We need a holder for the lower end of a small drone's motor, 400,000 a year. Heights are from the motor's underside, on its axis. The can is 8.5 mm across. Above it, the frame has a 10 mm spigot from 11.2 to 15.2 mm, where a wider collar begins. Two opposite barbs on the spigot, 1.9 mm wide, run from 11.7 to 13.4 mm. They stand out 0.4 mm only from 12.6 to 12.8 mm, and slope back to the spigot below and, at 40 degrees to the axis, above. Two 0.6 mm leads leave the motor's underside and must rise side by side, 5.9 mm from the axis, at 90 degrees to the barbs. A soft foot goes underneath: its pad's top is at -1.8 mm, and its 3 mm peg has a 0.8 mm long neck below a 3.7 mm barb. The holder steadies the can, takes landings of up to 1 J on one foot, and must come off by hand for a motor change.

The holder has to flex over the barbs and come off again, so I mould it in PP as a cup 17 mm high. Its bore fits the spigot at the top. At the bottom a seat of 8.46 mm grips the last 2 mm of the can.

A plain ring would be too stiff to pass the barbs. Two slits, 1 mm wide and 9 mm long, free an arm 4.4 mm wide on each side, with a window that catches the barb. With its curve the arm is about 1.4 mm deep at its root, so the strain is about 1.5 x 1.4 x 0.4 / 7.1² = 1.7%, which PP takes repeatedly.

The floor is 0.8 mm thick to suit the peg's neck, with a 3 mm hole. That leaves 1 mm under the motor for the leads, which turn up into a channel 2 mm wide on one side. The windows and slits need two slides in the mould.

The part in CadQuery (millimetres):

```python
"""Motor holder. Its underside is at z = 0, 1.8 mm below the motor's underside.

COLLAR_LOW, SPIGOT_LOW, BARB_LOW, BARB_TOP and MOTOR_LOW are heights above the ground, which lies FOOT_H below the holder.
"""

import math
import cadquery as cq

DRAFT = 1
COLLAR_LOW = 18.5
SPIGOT_D = 10
SPIGOT_LOW = 14.5
LEAD_IN = 1.2
BARB_W = 2
BARB_LOW = 15
BARB_TOP = 16.7
MOTOR_D = 8.5
MOTOR_LOW = 3.3
HOLDER_D = 11.6
HOLDER_BORE, HOLDER_WALL, HOLDER_GRIP, HOLDER_SEAT_D = SPIGOT_D, 0.8, 3.8, MOTOR_D - 0.04
ARM_W, ARM_L, SLIT_W = 4.4, 9, 1  # slits free a snap arm round each of the holder's windows
CHANNEL_R, CHANNEL_W = 6.7, 2  # way for the motor leads
FOOT_H = 1.5
PEG_D = 3


def lean(height, angle=DRAFT):
    return height * math.tan(math.radians(angle))


def turned(*profile):
    """A part of revolution from its half section, given as (radius, height)."""
    return cq.Workplane("XZ").polyline(profile).close().revolve(360, (0, 0, 0), (0, 1, 0))


def block(x, z0, z1, width, length, corner):
    """A block with round corners, of that width and length at z0, which narrows by the draft toward z1."""
    less = lean(abs(z1 - z0))
    wide = cq.Sketch().rect(width, length).vertices().fillet(corner)
    narrow = cq.Sketch().rect(width - 2 * less, length - 2 * less).vertices().fillet(corner - less)
    return (
        cq.Workplane("XY", origin=(x, 0, z0))
        .placeSketch(wide, narrow.moved(cq.Location(cq.Vector(0, 0, z1 - z0))))
        .loft(ruled=True)
    )


SPIGOT_TAPER = lean(COLLAR_LOW - SPIGOT_LOW - LEAD_IN, 0.6 * DRAFT)
HOLDER_H = COLLAR_LOW - FOOT_H


def holder_windows():
    """Where the barbs of the frame catch."""
    low, top = BARB_LOW - 0.2 - FOOT_H, BARB_TOP - 0.1 - FOOT_H
    return (
        cq.Workplane("XY")
        .box(BARB_W + 0.4, 2 * HOLDER_D, top - low)
        .edges("|Y")
        .fillet(0.2)
        .translate((0, 0, (low + top) / 2))
    )


def holder_slits():
    """The two slits beside each window."""
    return (
        cq.Workplane("XY", origin=(0, 0, HOLDER_H))
        .rarray(ARM_W + SLIT_W, 1, 2, 1)
        .rect(SLIT_W, 2 * HOLDER_D)
        .extrude(-ARM_L)
    )


def make_holder():
    """Cup that snaps over the frame's spigot and steadies the motor's lower end, with a channel for the leads toward +x."""
    seat, reach = SPIGOT_LOW + LEAD_IN - FOOT_H, CHANNEL_R + HOLDER_WALL
    holder = (
        turned((0, 0), (HOLDER_D / 2 - lean(HOLDER_H), 0), (HOLDER_D / 2, HOLDER_H), (0, HOLDER_H))
        .union(block(reach / 2, HOLDER_H, 0, reach, CHANNEL_W + 2 * HOLDER_WALL, 1.1))
        .faces("<Z")
        .edges()
        .chamfer(0.3)
    )
    low, high = HOLDER_SEAT_D / 2, HOLDER_BORE / 2  # seats on the motor's rear cap and on the frame's spigot
    bore = turned(
        (0, HOLDER_WALL),
        (low - 0.05, HOLDER_WALL),
        (low, MOTOR_LOW - FOOT_H),
        (low, HOLDER_GRIP),
        (high - lean(seat), HOLDER_GRIP + 3),
        (high - SPIGOT_TAPER, seat),
        (high, HOLDER_H - 0.5),
        (high + 0.2, HOLDER_H),
        (0, HOLDER_H),
    )
    return (
        holder.cut(bore)
        .cut(block(CHANNEL_R / 2, HOLDER_H, HOLDER_WALL, CHANNEL_R, CHANNEL_W, 0.5))
        .cut(cq.Workplane("XY").circle(PEG_D / 2).extrude(HOLDER_WALL))
        .cut(holder_windows())
        .cut(holder_slits())
    )


result = make_holder()
```
